Two magnets or a hand lever can work a transfer switch. This part joins both to the lever that charges its springs. Distances along the shaft are from a bush flange at its right.

- Shaft: 15.96 mm, turning independently. A cam limits the room at 47.2 mm.
- Racks: module 2, 8 mm thick, from 31 to 39 mm, upright in front of and behind the shaft, with pitch lines 20 mm from the axis. One at a time pulls, with up to 1,010 N, over 26.9 mm each way from the middle.
- Handle sector: module 2, 44 teeth, profile shift -0.3, from 1.1 to 9.1 mm. Its pivot is in front of the shaft, 60 mm from it and 18° below horizontal.
- Charging lever: 5 mm thick, from 41.9 to 46.9 mm, with a hexagon bore of 22 mm, its corners up and down at mid-travel; takes 17.6 N m.
- At mid-travel a tooth points at each rack and at the sector's pivot.
- Greased, -25 to 70 °C, 8,000 cycles.
- 3,000 a year.

Both tooth counts follow from the distances. Racks at 20 mm need 20 teeth of module 2, and their 26.9 mm turns the part 26.9 / 20 rad = 77°. The sector's pitch radius is 44 mm, which leaves 16 mm and 16 teeth. The handle then needs only 77 x 16 / 44 = 28°.

The small wheel carries 17.6 / 0.016 = 1,100 N at its teeth. A profile shift of +0.3 matches the sector, avoids undercut and thickens the roots. The wheels are 10 and 9.8 mm wide, about 1 mm more than their 8 mm mates on each side, so end play costs no tooth contact.

Between them the neck is 27 mm, below both root diameters (35 and 28.2 mm), so the hob can run out. The charging lever is pressed on a 22 mm hexagon against a 30 mm shoulder.

One turned and hobbed piece of 16MnCr5 passes the torque without a joint between the wheels. Case-hardening gives hard teeth and bore over a tough core.

The model, in CadQuery:

```python
"""Pinion, at mid-travel. x = 0 at the end that carries the charging lever, 46.9 mm from the bush flange, and x runs toward that flange; y points to the rear, z up."""

import math
import cadquery as cq

GRIP = 0.04
LEFT_PLATE_X = 172.5
MODULE, PINION_TEETH, BACKLASH, GEAR_T = 2, 20, 0.08, 8
HAND_TEETH = 16
SHIFT = 0.3
SHAFT_DIA = 16
END_PLAY = 0.6
STAR_X, LEVER_T, HUB_DIA, HUB_FLATS, HUB_LEAD = 108, 5, 30, 22, (21, 2)
CHARGING_X = STAR_X + GEAR_T + END_PLAY / 2
LEVER_X = CHARGING_X + GEAR_T + END_PLAY / 2
PINION_X, HAND_WHEEL_X, PINION_NECK = (131.5, 141.5), (161.5, LEFT_PLATE_X - 1.2), 27
HANDLE_ANGLE = -18


def polar(r, angle):
    return r * math.cos(math.radians(angle)), r * math.sin(math.radians(angle))


def gear(x, teeth, shift=0, turn=0):
    """The outline at x of a gear with involute teeth of 20 degrees, the first one pointing at the angle turn."""
    pitch_r, pressure = MODULE * teeth / 2, math.radians(20)
    base_r, root_r, tip_r = pitch_r * math.cos(pressure), pitch_r + (shift - 1.25) * MODULE, pitch_r + (shift + 1) * MODULE
    thick = (math.pi / 2 + 2 * shift * math.tan(pressure)) * MODULE - BACKLASH

    def half(r):
        roll = math.acos(base_r / r)
        return math.degrees(thick / (2 * pitch_r) + math.tan(pressure) - pressure - math.tan(roll) + roll)

    start = max(base_r, root_r)
    radii = [start + (tip_r - start) * k / 4 for k in range(5)]
    foot, step = half(start), 360 / teeth
    outline = cq.Workplane("YZ", origin=(x, 0, 0)).moveTo(*polar(root_r, turn - foot))
    for k in range(teeth):
        mid = turn + k * step
        low, high = [[polar(r, mid + side * half(r)) for r in radii] for side in (-1, 1)]
        outline = (
            outline.lineTo(*low[0])
            .spline(low[1:], includeCurrent=True)
            .threePointArc(polar(tip_r, mid), high[-1])
            .spline(high[-2::-1], includeCurrent=True)
            .lineTo(*polar(root_r, mid + foot))
            .threePointArc(polar(root_r, mid + step / 2), polar(root_r, mid + step - foot))
        )
    return outline.close()


start, neck, hand, end = (x - LEVER_X for x in (*PINION_X, *HAND_WHEEL_X))

hub = (
    cq.Workplane("XY")
    .polyline([(0, 0), (0, HUB_LEAD[0] / 2), (HUB_LEAD[1], HUB_DIA / 2), (start, HUB_DIA / 2), (start, 0)])
    .close()
    .revolve(360, (0, 0, 0), (1, 0, 0))
)
around_hexagon = (
    cq.Workplane("YZ")
    .transformed(rotate=(0, 0, 30))
    .circle((HUB_DIA + 1) / 2)
    .polygon(6, (HUB_FLATS + GRIP) / math.cos(math.radians(30)))
    .extrude(LEVER_T)
)

pinion = (
    hub.cut(around_hexagon)
    .union(gear(start, PINION_TEETH).extrude(neck - start))
    .union(cq.Workplane("YZ", origin=(neck, 0, 0)).circle(PINION_NECK / 2).extrude(hand - neck))
    .union(gear(hand, HAND_TEETH, SHIFT, -HANDLE_ANGLE).extrude(end - hand))
    .cut(cq.Workplane("YZ").circle(SHAFT_DIA / 2).extrude(end))
)

result = pinion
```
